- Under a roller conveyor, an air cylinder draws a paddle across the bed. This part holds the cylinder and shields it from above and from the sides.
- Datum: centre of the top face at the inner end; x outward, y along the conveyor, z up.
- Cylinder: 380 long, 92 wide, 42 high, starting at x = 10. Its top has M6 threads at x = 30 and 100, y = ±17.
- Two speed screws are set from the +y flank, at x = 20 and 50, z = −40.
- The conveyor side's foot lies on the top face from x = 132 to 168. Two upright braces stand on it at y = ±38.
- A flat plate, cut to suit, closes the outer end.
- Hoses, valve and piston switches are reached from below.
- Load: 132 N at the paddle, 187 mm above the cylinder's axis; cylinder and rods weigh 5.1 kg.
- Indoor, within reach of hands. 200 a year.

The paddle's force twists the cylinder with 132 N × 0.187 m = 25 N m. Over the 70 mm between screw rows that is about 350 N per pair, so the holder must be stiff lengthwise.

A channel bent from 3 mm DC01 does the holding and the shielding in one piece. It is 130 mm wide, 60 mm high and 411 mm long. The cylinder hangs from the inside of the top by four M6 screws, whose 6.6 mm holes are cut flat before bending.

The flanks stand 16 mm off the cylinder on each side. They reach 15 mm below its underside, which stiffens the channel and keeps fingers from the side. The bottom stays open for hoses and switches.

Two 6.6 mm holes in one flank let a screwdriver reach the speed screws with everything mounted. The flat top offers a plain weld face to the conveyor's foot and the braces.

The model, in FreeCAD:

```python
"""Pusher cover, drawn where it sits under the conveyor.

The brief's datum lies here at (-145, -476.5, 365); its x and y point to -x and -y, and its z is z."""

import FreeCAD as App
import Part
from FreeCAD import Vector

Y = Vector(0, 1, 0)
Z = Vector(0, 0, 1)
LEG_Z = (45, 365)
SIDE_T = 3
ROLLER_FIRST = -1048
ROLLER_PITCH = 76.2
ROLLERS = 10
PUSHER_X = (-556, -145)
PUSHER_W = 130
PUSHER_H = 60
CYLINDER = (380, 92, 42)
ROLLER_Y = [ROLLER_FIRST + k * ROLLER_PITCH for k in range(ROLLERS)]
PUSHER_Y = ROLLER_Y[7] + ROLLER_PITCH / 2
CYLINDER_Z = LEG_Z[1] - SIDE_T - CYLINDER[2] / 2
CYLINDER_X = PUSHER_X[1] - 10
CLEARANCE = {3: 3.4, 4: 4.5, 5: 5.5, 6: 6.6, 8: 9, 10: 11, 12: 13.5, 16: 17.5}


def clear(points, along, m, depth):
    """Clearance holes, running 1 mm past the sheet on both sides."""
    return [Part.makeCylinder(CLEARANCE[m] / 2, depth + 2, p - along, along) for p in points]


def round_top(box, radius):
    """Rounds the two top edges that run along x."""
    top = box.BoundBox.ZMax
    edges = [e for e in box.Edges if abs(e.CenterOfMass.z - top) < 1e-4 and e.BoundBox.XLength > 1]
    return box.makeFillet(radius, edges)


def fold(corner, length, width, height, t):
    """A sheet with square bends of one thickness inside radius."""
    outside = Part.makeBox(length, width, height, corner)
    inside = Part.makeBox(length + 2, width - 2 * t, height - t + 1, corner + Vector(-1, t, -1))
    return round_top(outside, 2 * t).cut(round_top(inside, t))


PUSHER_COVER = fold(Vector(PUSHER_X[0], PUSHER_Y - PUSHER_W / 2, LEG_Z[1] - PUSHER_H),
                    PUSHER_X[1] - PUSHER_X[0], PUSHER_W, PUSHER_H, SIDE_T)
CYLINDER_THREADS = [Vector(x, y, CYLINDER[2] / 2) for x in (-20, -90) for y in (-17, 17)]

throttles = clear([Vector(x, PUSHER_Y - PUSHER_W / 2, LEG_Z[1] - 40) for x in (-195, -165)], Y, 6, SIDE_T)  # a screwdriver reaches the cylinder's two speed screws

result = PUSHER_COVER.cut(throttles + clear([p + Vector(CYLINDER_X, PUSHER_Y, CYLINDER_Z) for p in CYLINDER_THREADS], Z, 6, SIDE_T))
Part.show(result)
```
